The lower arm of a welding robot is hollow. At its elbow end a port gives access to the joint's screws, and the motor harness leaves there. This part closes the port.

- Port: 92 mm bore in a machined face, with six M5 threads on a 105 mm circle. The face is 123 mm across.
- An 18 mm harness comes out through the centre and flexes with every movement of the elbow. A rubber grommet for a 44 mm hole protects it.
- The cap comes off for service and must go back centred.
- Spatter and dust outside; no load except the harness.
- 40 a year.

A round cover with a centring step is lathe work, and at 40 a year it needs no tooling. I turn it from 6061 bar and drill it.

The spigot is 91.96 mm in diameter and 4 mm long. It slides into the 92 mm port by hand and centres the cap before any screw is in. The flange is 119 mm across, just inside the arm's 123 mm face, so no edge stands out. Six 5.5 mm holes match the threads. Between them and the rim 4 mm of metal remains.

The harness hole is 44 mm for the grommet. Flange and spigot together are 12 mm thick here, which gives the grommet a long seat, so the moving harness does not work it loose. The edges have 0.5 mm lead-ins.

The model, in build123d:

```python
"""Elbow cap."""

import math
from build123d import *

CLEAR = {3: 3.4, 4: 4.5, 5: 5.5, 6: 6.6, 8: 9, 10: 11, 12: 13.5, 16: 18}
LEAD_IN = 0.5
SLIP = 0.04  # comes off a metal spigot
ARM_PORTS = (124, 92)
ARM_CAP_PCD, ARM_CAP_M, ARM_CAP_N = (139, 105), (6, 5), 6
CAP_T = 8
ELBOW_CAP = ([(ARM_PORTS[1] - SLIP, -4, 0), (119, 0, CAP_T)], [(44, -4, CAP_T)])
UP = (Align.CENTER, Align.CENTER, Align.MIN)
CUT = Mode.SUBTRACT


def ring(pcd, count, start=0):
    return [(pcd / 2 * math.cos(math.radians(start + 360 * k / count)), pcd / 2 * math.sin(math.radians(start + 360 * k / count))) for k in range(count)]


def places(face, points, z=0):
    return [face * Pos(x, y, z) for x, y in points]


def disc(d, z0, z1, mode=Mode.ADD):
    with Locations((0, 0, z0)):
        Cylinder(d / 2, z1 - z0, align=UP, mode=mode)


def drilled(face, points, d, depth, above=0):
    with Locations(*places(face, points)):
        disc(d, -depth, above, CUT)


def stepped(steps, bore=False):
    """The (radius, z) corners of a row of (diameter, from, to) steps, with a lead-in on each edge that stands out."""
    way, corners = 1 if bore else -1, []
    for k, (d, z0, z1) in enumerate(steps):
        low, high = (not 0 <= n < len(steps) or (steps[n][0] - d) * way > 2 * LEAD_IN for n in (k - 1, k + 1))
        lead = min(LEAD_IN, (z1 - z0) / 3)
        corners += [(d / 2 + way * lead, z0), (d / 2, z0 + lead)] if low else [(d / 2, z0)]
        corners += [(d / 2, z1 - lead), (d / 2 + way * lead, z1)] if high else [(d / 2, z1)]
    return corners


def spun(corners):
    with BuildSketch(Plane.XZ) as half:
        Polygon(*corners, align=None)
    revolve(half.sketch, Axis.Z)


def turned(outside, inside):
    spun(stepped(outside) + (stepped(inside, True)[::-1] if inside else [(0, outside[-1][2]), (0, outside[0][1])]))


with BuildPart() as cap:
    turned(*ELBOW_CAP)
    drilled(Pos(Z=CAP_T), ring(ARM_CAP_PCD[1], ARM_CAP_N), CLEAR[ARM_CAP_M[1]], CAP_T)

result = cap.part
```
